- Carries a wire spool that turns at up to 1,000 rpm in short bursts, and closes the back of its chamber.
- z = 0 is the face that lies on a metal beam; the spool's axis is the centre.
- Beam: M3 screws at (±8, -20) and (±8, 27). Beyond y -28 it stands higher, 24 mm wide, and must pass.
- Chamber: 82 mm across.
- Spool: bore 16.3 at z 15.5, narrowing to 15.9 at z 33.5. With wire it weighs 0.52 kg.
- A drag spring, 21.5 outside and 17.9 inside, stands on the hub and presses 26 N on a washer with a 16.5 mm hole, 12.3 across its flats. This washer must not turn: 0.08 N·m.
- An M5 x 12 bolt must stand up on the axis, head 8 across flats, with its seat at z 25, for a hand-screwed cap. A 15 mm washer and nut go over the hub's end at z 27.5.
- No grease, drizzle possible. Quantity: 1,000 a year.

A dry bearing for a plastic spool suggests acetal: it slides well and takes up little water. Tray and post are moulded as one piece in a simple two-plate mould.

The post is 16 mm across and tapers by 0.6° a side, for the mould. The spool's bore narrows too, so the gap stays near 0.2 mm a side all the way up. Two flats, 12 mm apart, hold the drag washer against turning. The 15 mm washer on the post's end is wider than the flats, so the drag washer can't fly off when the spool is out.

A hexagon of 8.6 mm runs up from below and stops 2.5 mm under the top. The bolt's head drops in and can't spin when the cap is screwed on.

The tray is 80 mm across and 2 mm thick, and the spring stands on it. A notch 25 mm wide lets the beam's higher end through. The post's root has a 1 mm radius, as it takes the knocks of a full spool.

CAD program (CadQuery, mm):

```python
"""Hub. The spool's post on the tray that shuts its chamber; the cap's bolt sits in its hexagon."""

import math
import cadquery as cq


def tan(degrees):
    return math.tan(math.radians(degrees))


M3_CLOSE = 3.2
TRAY_D, TRAY_Z, TRAY_T, POST_D, POST_TOP, POST_FLAT = 80, -11.5, 2, 16, 16, 6
BOLT_HEX, BOLT_HOLE, TRAY_NOTCH = 8.6, 5.2, (25, 12.5)  # M5 hexagon head, and the room for the beam's higher end
SCREW_X = 8
TRAY_SCREWS = [(k * SCREW_X, y) for y in (-20, 27) for k in (-1, 1)]  # TRAY_SCREWS are from the spool's axis

top = POST_TOP - TRAY_Z
post_r = POST_D / 2 + 0.1
hub = (
    cq.Workplane("XZ")
    .polyline([
        (0, 0),
        (TRAY_D / 2, 0),
        (TRAY_D / 2 - TRAY_T * tan(1), TRAY_T),
        (post_r, TRAY_T),
        (post_r - (top - TRAY_T) * tan(0.6), top),
        (0, top),
    ])
    .close()
    .revolve(360, (0, 0), (0, 1))
)

flats = (
    cq.Workplane("XY", origin=(0, 0, TRAY_T))
    .pushPoints([(0, -POST_FLAT - 2), (0, POST_FLAT + 2)])
    .rect(12, 4)
    .extrude(top, taper=-0.6)
)
hub = hub.cut(flats)
# the post's outline on the tray
hub = hub.edges(
    cq.selectors.BoxSelector((-POST_D, -POST_D, TRAY_T - 0.5), (POST_D, POST_D, TRAY_T + 0.5), boundingbox=True)
).fillet(TRAY_T / 2)

bolt_head = cq.Workplane("XY").polygon(6, BOLT_HEX / math.cos(math.radians(30))).extrude(top - 2.5, taper=0.6)
bolt_hole = cq.Workplane("XY").circle(BOLT_HOLE / 2).extrude(top)
screws = cq.Workplane("XY").pushPoints(TRAY_SCREWS).circle(M3_CLOSE / 2).extrude(TRAY_T)
notch = (
    cq.Workplane("XY")
    .box(TRAY_NOTCH[0], 2 * TRAY_NOTCH[1], TRAY_T, centered=(True, True, False))
    .edges("|Z")
    .fillet(1)
    .translate((0, -TRAY_D / 2, 0))
)

result = hub.cut(bolt_head).cut(bolt_hole).cut(screws).cut(notch)
```
